- Lower half of the wall round a crane's electrical cabinet, 600 mm wide and 480 mm high outside, with 200 mm between back plate and cover.
- Welds to a flat back plate with 4.5 mm corner radii, and to an upper half that ends at mid-height on both sides.
- A flat cover closes the front.
- Datum for the underside: the back plate's front face, and the middle of the width.
- Five M25 cable glands, with nuts 30 mm across flats, in the underside 44 mm from the back, at 0, ±80 and ±160 mm.
- One aerial with an M22 thread, 150 mm from the back and 230 mm to the right seen from the front. It must see the shop floor.
- Steam and dripping water come from above; the load is only the pull of the cables.
- 80 needed each year.

A wall bent all the way round would close on the brake's punch, so the cabinet is split into two U shapes. This one is the floor with half of each side, 600 mm wide and 240 mm high. Splitting at mid-height puts the seams in the sides and keeps both lower corners whole.

The sheet is 1.5 mm DC01, which bends cleanly at 3 mm inner radius. It carries only cable pull, and the back plate takes the equipment. The laser cuts five 25.5 mm gland holes and one 22.5 mm aerial hole in the flat blank, before bending. All of them are in the underside, so water running down the cabinet does not stand on a seal. The 80 mm spacing leaves about 45 mm between the corners of neighbouring nuts, enough for a spanner.

The part in build123d (millimetres):

```python
"""Cabinet floor. Seen from the front, x runs forward from the back plate, y down from the seams at mid-height,
and z to the right from the left side's outer face: the middle of the width is at z = 300, the underside at y = 240."""

import math
from build123d import *

X = Vector(1, 0, 0)
Y = Vector(0, 1, 0)
BOX_HALF = 146
BOX_R = 80
SHEET_T = 1.5
BEAM_Z = (-82, 90)
BEAM_T = 6
BEAM_R = 10
CABINET_W = 600
CABINET_H = 480
CABINET_D = 200
CABINET_R = 3
CABINET_GLANDS = [(44, 80 * k) for k in range(-2, 3)]
AERIAL_AT = (150, 230)


def width(span): return span[1] - span[0]


def k_factor(radius, t): return 0.38 if radius <= t else 0.43 if radius <= 3 * t else 0.5


def allowance(angle, radius, t): return math.radians(abs(angle)) * (radius + k_factor(radius, t) * t)


def bend_run(t, radius, start, *legs_and_angles):
    """Bends (y in the blank, angle, inner radius) and the blank's far edge, from straight legs and the angles between them."""
    y, bends = start, []
    for leg, angle in zip(legs_and_angles[::2], legs_and_angles[1::2]):
        bends.append((y + leg, angle, radius))
        y += leg + allowance(angle, radius, t)
    return bends, y + legs_and_angles[-1]


CORNER = (Align.MIN, Align.MIN)


def spot_holes(points, d):
    """Sketch of round holes."""
    with BuildSketch() as sketch:
        with Locations(*points):
            Circle(d / 2)
    return sketch.sketch


_leg, _back = CABINET_H / 2 - CABINET_R - SHEET_T, CABINET_W - 2 * (CABINET_R + SHEET_T)
CABINET_BENDS, CABINET_BLANK = bend_run(SHEET_T, CABINET_R, 0, _leg, 90, _back, 90, _leg)
_leg = BOX_HALF - BOX_R - SHEET_T


def blank_wall(depth, length, glands=()):
    with BuildSketch() as sketch:
        Rectangle(depth, length, align=CORNER)
        if glands:
            add(spot_holes([(z, length / 2 + y) for z, y in glands], 25.5), mode=Mode.SUBTRACT)
    return sketch.sketch


def blank_cabinet_floor():
    with BuildSketch() as sketch:
        add(blank_wall(CABINET_D, CABINET_BLANK, CABINET_GLANDS))
        add(spot_holes([(AERIAL_AT[0], CABINET_BLANK / 2 + AERIAL_AT[1])], 22.5), mode=Mode.SUBTRACT)
    return sketch.sketch


_leg = width(BEAM_Z) - BEAM_R - BEAM_T
blank = blank_cabinet_floor()
t = SHEET_T
bends = CABINET_BENDS

def strip(y0, y1):
    return (blank & Face.make_rect(3e4, y1 - y0).moved(Pos(0, (y0 + y1) / 2))).faces()
with BuildPart() as part:
    place, edge = Location(), -1e4
    for y, angle, radius in bends + [(1e4, 0, 0)]:
        for leg in strip(edge, y):
            extrude(leg.moved(place), t, dir=Plane(place).z_dir)
        if angle:
            edge, centre = y + allowance(angle, radius, t), t + radius if angle > 0 else -radius
            for zone in strip(y, edge):
                box = zone.bounding_box()
                cut = Face.make_rect(box.size.X, t, Plane((box.center().X, y, t / 2), X, -Y))
                revolve(cut.moved(place), Axis((0, y, centre), X * math.copysign(1, angle)).located(place), abs(angle))
            place = place * Pos(0, y, centre) * Rot(angle, 0, 0) * Pos(0, -edge, -centre)

result = part.part
```
